Above the door of our lab fridge we need a front wall that closes the machine bay and gives the magnet in the gasket's top edge something to hold on to. It fits between the two side walls' front flanges, 617 mm apart.

Measure from the middle of its lower edge. The gasket's magnet, 10 wide, runs across 5.5 up. The bay's steel floor has an upstand that you can bond to, behind your face from 39 to 131 up. The top cover's underside is 322 up.

M4 screws hold the fascia at ±270, 31 up, and from above at ±270, 10 back. M4 screws hold the cover at ±200, 30 back. A circuit board hangs on the front by M3 screws, 188 x 88 apart, centred 233 up. Mains and 12 V leads must pass separately, at ±150 and 233 up, through 20 mm grommets. There's an earth stud at -220, 168 up. Nothing here gets wet. 2,000 a year.

A flat sheet with one flange does all of this. I use 0.8 prepainted DC01, which a magnet holds, laser cut and folded once. The face is 616.6 wide, leaving 0.2 at each side flange, and 322.2 high.

The lower edge stays unfolded. The magnet starts only 0.5 above it, so a bend there would take away the flat that the magnet needs. The top flange is 40 deep, which holds both rows of screws from above, at 10 and 30 back.

The sheet is too thin to tap, so each M4 screw gets a 5.6 hole for a rivet bush, and the board's M3 screws get 4.4 holes. The lead holes at ±150 lie outside the board's screws and keep mains and 12 V 300 apart. The earth stud passes a 4.8 hole.

The part in CadQuery (millimetres):

```python
"""Header. The origin is the middle of its front face, 161.1 above the lower edge; y points up and the flange to -z."""

import cadquery as cq

W, H = 697, 2135
Z_BASE, Z_DECK = 150, 1852
T = 0.8
FLANGE = 40
WALL = 76
BREAKER = 42
Z_FLOOR = Z_BASE + WALL
Z_CEILING = Z_DECK - WALL
Z_OPENING = (Z_FLOOR + Z_CEILING) / 2
OPENING_H = 2 * (Z_OPENING - Z_BASE - FLANGE - BREAKER)
CLEAR, NUT_HOLE, BOARD_NUT_HOLE = 4.8, 5.6, 4.4  # for M4 screws, and for M4 and M3 rivet bushes
Z_FASCIA = 1850
BOARD_HOLES = (188, 88)
Z_HEADER = Z_OPENING + OPENING_H / 2 + BREAKER
HEADER = (Z_HEADER + H - T) / 2  # height of the header's middle in the cabinet
BOARD = 2045 - HEADER

GROMMETS = [(x, BOARD) for x in (-150, 150)]  # mains, 12 V
COVER_SCREWS = [(x, -30) for x in (-200, 200)]
FASCIA_SCREWS_TOP = [(x, -10) for x in (-270, 270)]
FASCIA_SCREWS_FRONT = [(x, Z_FASCIA - 7 - HEADER) for x in (-270, 270)]
EARTH = (-220, 1980 - HEADER)

width = W - 2 * FLANGE - 0.4
top = (H - T - Z_HEADER) / 2

# sheet with its top edge folded back, inside radius T
body = (
    cq.Workplane("YZ")
    .moveTo(-top, 0)
    .lineTo(top - 2 * T, 0)
    .tangentArcPoint((top, -2 * T), relative=False)
    .lineTo(top, -FLANGE)
    .lineTo(top - T, -FLANGE)
    .lineTo(top - T, -2 * T)
    .tangentArcPoint((top - 2 * T, -T), relative=False)
    .lineTo(-top, -T)
    .close()
    .extrude(width / 2, both=True)
)

# holes in the flange
flange = cq.Workplane("XZ", origin=(0, top, 0))
body = (
    body.copyWorkplane(flange)
    .pushPoints(COVER_SCREWS + FASCIA_SCREWS_TOP)
    .circle(NUT_HOLE / 2)
    .cutBlind(2 * T)
)

# holes in the front
front = cq.Workplane("XY")
result = (
    body.copyWorkplane(front)
    .pushPoints(FASCIA_SCREWS_FRONT)
    .circle(NUT_HOLE / 2)
    .cutBlind(-2 * T)
    .copyWorkplane(front)
    .pushPoints([EARTH])
    .circle(CLEAR / 2)
    .cutBlind(-2 * T)
    .copyWorkplane(front)
    .center(0, BOARD)
    .rarray(*BOARD_HOLES, 2, 2)
    .circle(BOARD_NUT_HOLE / 2)
    .cutBlind(-2 * T)
    .copyWorkplane(front)
    .pushPoints(GROMMETS)
    .circle(20 / 2)
    .cutBlind(-2 * T)
)
```
